A floor-standing control cabinet in a paint shop has a large side door that must keep paint mist out. This part gives the door's foam seal something to close on.

- The door opening is 720 mm wide and 395 mm high, between square steel tubes of the welded frame.
- The closed door's 2 mm thick lips run 3 mm inside the opening's edges, all round, and end 18 mm behind its outer face.
- The foam is self-adhesive, 8 mm wide and 5 mm thick, and should be squeezed to 3.5 mm. Its seat therefore lies 21.5 mm behind the door's outer face.
- An electrical plate of 690 x 370 mm, centred in the opening, must pass through flat.
- The only load is the squeezed foam.
- 120 are needed a year.

The foam needs an unbroken flat seat, and the electrical plate limits how far that seat may reach into the opening. A closed frame, laser-cut in one piece from 3 mm S235, has no corner joints for the foam to bridge, and it welds directly to the frame's steel tubes.

Its outside is 718 x 393 mm, which leaves 1 mm of play all round in the opening, and its corners are bevelled by 3 mm. At the full 720 x 395 mm, with square corners, tubes welded 1 mm too close, or the weld beads in their corners, would keep it out. The band is 9 mm wide, which holds the 8 mm foam with 0.5 mm to spare on each side and lies under the door's lips, 2 to 4 mm in from its outer edge.

That leaves 700 x 375 mm clear. The plate passes with 5 mm at each end and 2.5 mm above and below. A band of 12 mm would leave only 369 mm of height and stop it. The inner corners have a 4 mm radius.

The part is welded from behind, clear of the foam, and the 1 mm gap round it is closed with silicone-free sealant, or mist would pass behind the foam. The seal's designer is asked for a foam frame of 717 x 392 mm outside, with 2 mm cut off its corners, so that all of it lies on the band.

The model, in FreeCAD:

```python
"""Side rebate. Its back is z = 0; the foam's seat is z = 3, which lies 21.5 mm behind the door's outer face."""

import FreeCAD as App
import Part
from FreeCAD import Vector

CAB_D = 840
CAB_H = 590
TOP_T = 15
LEG = 60
RAIL = 50
FLOOR_GAP = 80
OPEN_LOW, OPEN_HIGH = FLOOR_GAP + RAIL, CAB_H - TOP_T - RAIL
SIDE_OPEN = CAB_D - 2 * LEG
REBATE_W, REBATE_T = 9, 3  # a frame behind each door's lips
opening = SIDE_OPEN
inset = 1  # play in the welded opening, closed with sealant
bevel = 3  # clears the weld beads in the opening's corners
width = REBATE_W
thickness = REBATE_T


def centred_box(length, height):
    return Part.makeBox(length, height, thickness, Vector(-length / 2, -height / 2, 0))


def upright_edges(shape):
    return [e for e in shape.Edges if e.BoundBox.ZLength > thickness / 2]


band = centred_box(opening - 2 * inset, OPEN_HIGH - OPEN_LOW - 2 * inset)
band = band.makeChamfer(bevel, upright_edges(band))
window = centred_box(opening - 2 * (inset + width), OPEN_HIGH - OPEN_LOW - 2 * (inset + width))
window = window.makeFillet(4, upright_edges(window))
frame = band.cut(window)

result = frame
Part.show(result)
```
